To tension a robot's track by hand, the idler's fixed M8 axle slides along a slot in the body's 2.5 mm side wall, 6 mm outward and 10 mm inward from its nominal place; the part wanted here guides that axle from inside the wall and gives the fingers something to pull. An M5 stud stands in the wall 44.5 mm from the nominal axle, toward the robot's middle, and the axle and the stud each take a washer and lock nut. Between them, 26 to 35 mm from the axle, a post leaves only 3.5 mm free beside the wall. Farther in, 73.5 to 89.5 mm from the axle's nominal place, a battery bracket on one side of the robot leaves 16.5 mm, or up to 0.75 mm less by the play on its studs. The track pulls with 30 N, indoors and dry, and 100 pieces a year are needed.

A flat strip on the wall is enough, since both nuts clamp it and the load is only 30 N. The post sets the thickness: 2.5 mm of 5052 sheet leaves 1 mm to it.

The strip is 22 mm wide, with a round end about an 8.4 mm axle hole, so a 16 mm washer bears fully. A slot 5.5 mm wide gives the stud the same 16 mm of travel as the axle. Its middle lies 42.5 mm from the axle hole, 2 mm off the stud's nominal place, because the travel is uneven.

At 66 mm from the axle, beyond the post, the end is bent up to a tab 14 mm high with rounded corners for a finger. With the axle fully inward, the tab passes the battery bracket with 2.5 mm, or 1.75 mm with the bracket at its nearest. A 16 mm tab would pass with only 0.5 mm, less than the bracket's play, so it could catch there and lose the last 2.5 mm of travel. Laser cutting and one bend make the whole part, and tumbling takes off the edges. There is no screw adjustment; tension is set by feel.

The part in CadQuery (millimetres):

```python
"""Tensioner. Carries the idler's axle along the wall's slot; pulled by its tab"""

import cadquery as cq

M5_CLEAR = 5.5
M8_CLEAR = 8.4
TUB_T = 2.5
TENSION_IN, TENSION_OUT, TENSION_STUD_X = 10, 6, 44.5
TENSIONER_L, TENSIONER_W, TENSIONER_TAB = 66, 22, 14

openings = (
    cq.Workplane("XY")
    .circle(M8_CLEAR / 2)
    .moveTo((TENSION_IN - TENSION_OUT) / 2 - TENSION_STUD_X, 0)
    .slot2D(TENSION_IN + TENSION_OUT + M5_CLEAR, M5_CLEAR)
    .extrude(TUB_T)
)

tensioner = (
    cq.Workplane("XZ")
    .moveTo(0, 0)
    .lineTo(0, TUB_T)
    .lineTo(2 * TUB_T - TENSIONER_L, TUB_T)
    .tangentArcPoint((-TUB_T, TUB_T))
    .lineTo(TUB_T - TENSIONER_L, TENSIONER_TAB)
    .lineTo(-TENSIONER_L, TENSIONER_TAB)
    .lineTo(-TENSIONER_L, 2 * TUB_T)
    .tangentArcPoint((2 * TUB_T, -2 * TUB_T))
    .close()
    .extrude(TENSIONER_W / 2, both=True)
    .edges("|X and >Z")
    .fillet(TUB_T)
    .union(cq.Workplane("XY").circle(TENSIONER_W / 2).extrude(TUB_T))
    .cut(openings)
)

result = tensioner
```
